The most heavily loaded small gear in our servo turns on a fixed, ground axle, 2.990 to 2.994 mm thick, between two jaws 8.3 mm apart. Heights start at the lower jaw.

It drives the output wheel at 2:1: 28 teeth, module 0.4, shift -0.4, tip diameter 11.6, 8.48 mm away, teeth from 0.15 to 4.45. Above that it carries its own driving wheel, 3.55 mm thick and 10.17 across, which must sit from 4.6 to 8.15. That wheel's bore will be cut to suit your part, up to 6.5 mm.

At peak it passes on 0.6 N m, and both meshes together press it against the axle with 300 N. Speed 163 rpm, greased. Play on the axle adds to the servo's backlash, so keep it small. 1,200 a year.

Half of 28 is 14 teeth. A shift of +0.6 thickens them and lifts the root to 5.08 mm, which leaves a rim of 1.04 mm over the 3 mm bore, 1.2 times the tooth depth.

There is no room for rolling bearings, so the gear runs directly on the axle, over its whole 8.2 mm less a 0.3 mm lead-in at the top: 300 / (3 x 7.9) = 13 MPa, at a slow speed. The bore is ground to 3.000 ± 0.002 mm, which leaves 0.004 to 0.012 mm of play.

For the wheel, the same teeth carry on upward, turned down to 5.98 mm. They act as a spline, so 0.6 N m passes through tooth flanks instead of a press fit that would squeeze the bore. The full-height teeth below form the wheel's shoulder.

Narrow 4.6 mm faces at both ends meet the jaws. The part is turned and hobbed from 16MnCr5 and case-hardened before grinding.

The model, in CadQuery:

```python
"""Fourth pinion. The model's z = 0 is its lower end face, 0.05 mm above the lower jaw; PINION_4_Z and WHEEL_4_Z count from 32.7 mm below that jaw."""

import math
import cadquery as cq


class Gear:
    def __init__(self, module, teeth, shift, addendum, thinning):
        self.module = module
        self.teeth = teeth
        self.shift = shift
        self.addendum = addendum
        self.thinning = thinning


LEAD_IN = 0.3
PRESSURE_ANGLE, DEDENDUM = 20, 1.25
THIN_SLOW = 0.008
PINION_4 = Gear(0.4, 14, 0.6, 0.9, THIN_SLOW)
SPLINE_MAJOR = 6
BOND_PLAY = 0.02
AXLE_D = 3
HUB_4 = 4.6
HUB_STEP = 0.1
PINION_4_Z = (32.85, 37.3)
WHEEL_4_Z = (37.3, 40.85)


def involute(angle):
    return math.tan(angle) - angle


def tip_d(gear):
    return gear.module * (gear.teeth + 2 * (gear.shift + gear.addendum))


def root_d(gear):
    return gear.module * (gear.teeth + 2 * (gear.shift - DEDENDUM))


def base_d(gear):
    return gear.module * gear.teeth * math.cos(math.radians(PRESSURE_ANGLE))


def half_tooth(gear, d):
    """Half the angle that a tooth spans at a diameter."""
    flank = math.radians(PRESSURE_ANGLE)
    thick = gear.module * (math.pi / 2 + 2 * gear.shift * math.tan(flank)) - gear.thinning
    return math.degrees(thick / (gear.module * gear.teeth) + involute(flank) - involute(math.acos(base_d(gear) / d)))


def polar(radius, angle):
    return radius * math.cos(math.radians(angle)), radius * math.sin(math.radians(angle))


FOURTH_FOOT = PINION_4_Z[0] - HUB_STEP


def tooth_gap(gear, low, top):
    """What the hob takes from a blank between two teeth; one tooth stands on +x."""
    base_r, root_r, outer_r = base_d(gear) / 2, root_d(gear) / 2, tip_d(gear) / 2 + 0.01
    radii = [base_r + share * (outer_r - base_r) for share in (0, 0.1, 0.3, 0.6, 1)]
    side = [(r, half_tooth(gear, 2 * r)) for r in radii]
    near, far = [polar(r, a) for r, a in side], [polar(r, 360 / gear.teeth - a) for r, a in side]
    return (
        cq.Workplane("XY", origin=(0, 0, low))
        .moveTo(*near[0])
        .spline(near[1:], includeCurrent=True)
        .lineTo(*polar(outer_r + gear.module, 180 / gear.teeth))
        .lineTo(*far[-1])
        .spline(far[-2::-1], includeCurrent=True)
        .threePointArc(polar(root_r, 180 / gear.teeth), near[0])
        .close()
        .extrude(top - low)
    )


# heights above the pinion's own foot
pinion_low, pinion_top = [z - FOURTH_FOOT for z in PINION_4_Z]
spline_top = WHEEL_4_Z[1] - FOURTH_FOOT
end = spline_top + HUB_STEP
hub_r, tip_r, spline_r = HUB_4 / 2, tip_d(PINION_4) / 2, (SPLINE_MAJOR - BOND_PLAY) / 2

# the turned blank
gear = (
    cq.Workplane("XZ")
    .polyline([
        (0, 0),
        (hub_r, 0),
        (hub_r, pinion_low),
        (tip_r, pinion_low),
        (tip_r, pinion_top),
        (spline_r, pinion_top),
        (spline_r, spline_top - LEAD_IN),
        (spline_r - LEAD_IN, spline_top),
        (hub_r, spline_top),
        (hub_r, end),
        (0, end),
    ])
    .close()
    .revolve(360, (0, 0, 0), (0, 1, 0))
)

# the teeth, hobbed through pinion and spline
gap = tooth_gap(PINION_4, pinion_low, spline_top)
for k in range(PINION_4.teeth):
    gear = gear.cut(gap.rotate((0, 0, 0), (0, 0, 1), k * 360 / PINION_4.teeth))

# the axle's bore, with a lead at its upper mouth
result = (
    gear.faces(">Z")
    .workplane(origin=(0, 0, 0))
    .cskHole(AXLE_D, AXLE_D + 2 * LEAD_IN, 90)
)
```
